Inside a robot's elbow, two bundles of wrist leads hang in loops behind a running belt. They twist as the forearm rolls, and must not touch the belt or the motor's pulley.

Heights are from the elbow axis, widths from the middle, depths from the rear face of the plate that carries the drive. The motor's shaft is at height 69 and ends at depth 25; its pulley's flanges are Ø37. The driven pulley, at height 135, must stay open, because the leads enter its hollow shaft. The drive plate has M5 threads at ±28.5, height 106.

Each bundle is held upright at ±41.5, height 106, by a P-clip 14.4 wide, whose foot reaches in to the M5 screw. All of this goes in through the elbow's rear opening, 104 wide at that height. 200 a year.

The guard is a flat shield between belt and leads that also serves as the clips' footing. It stands on two 28 mm spacers, 3 mm behind the end of the motor's shaft. The same two M5 screws hold guard and clips.

It reaches from height 46, 5 mm below the pulley's flange, to 113, just short of the driven pulley. At the top it is 90 wide, so each clip's foot lies on metal out to its bundle, and the sides run straight for 15 mm to take the clip's width. Below that it narrows to 72.

The leads weigh little, so 2 mm of S235 is ample. It is cut by laser with rounded corners, tumbled so that no burr meets the leads, and zinc plated.

The part in CadQuery (millimetres):

```python
"""Belt guard. x is the width from the middle and y the height over the elbow axis; z = 0 is the face toward the leads, at depth 30, and z runs toward the belt."""

import cadquery as cq

CLEAR = {3: 3.4, 4: 4.5, 5: 5.5, 6: 6.6, 8: 9, 10: 11}
BELT_GUARD, BELT_GUARD_THICK = [(36, 46), (45, 98), (45, 113)], 2  # behind the belt and the motor's pulley; the wrist leads hang in loops on its back
GUARD_SCREWS = [(y, 106) for y in (28.5, -28.5)]


def mirrored(half):
    """An outline that is symmetric about its second axis."""
    return half + [(-x, y) for x, y in half[::-1] if x]


result = (
    cq.Workplane("XY")
    .polyline(mirrored(BELT_GUARD))
    .close()
    .extrude(BELT_GUARD_THICK)
    .edges("|Z")
    .edges("not >Y")
    .fillet(6)
    .edges("|Z")
    .edges(">Y")
    .fillet(4)
    .faces(">Z")
    .workplane(origin=(0, 0, 0))
    .pushPoints(GUARD_SCREWS)
    .hole(CLEAR[5])
)
```
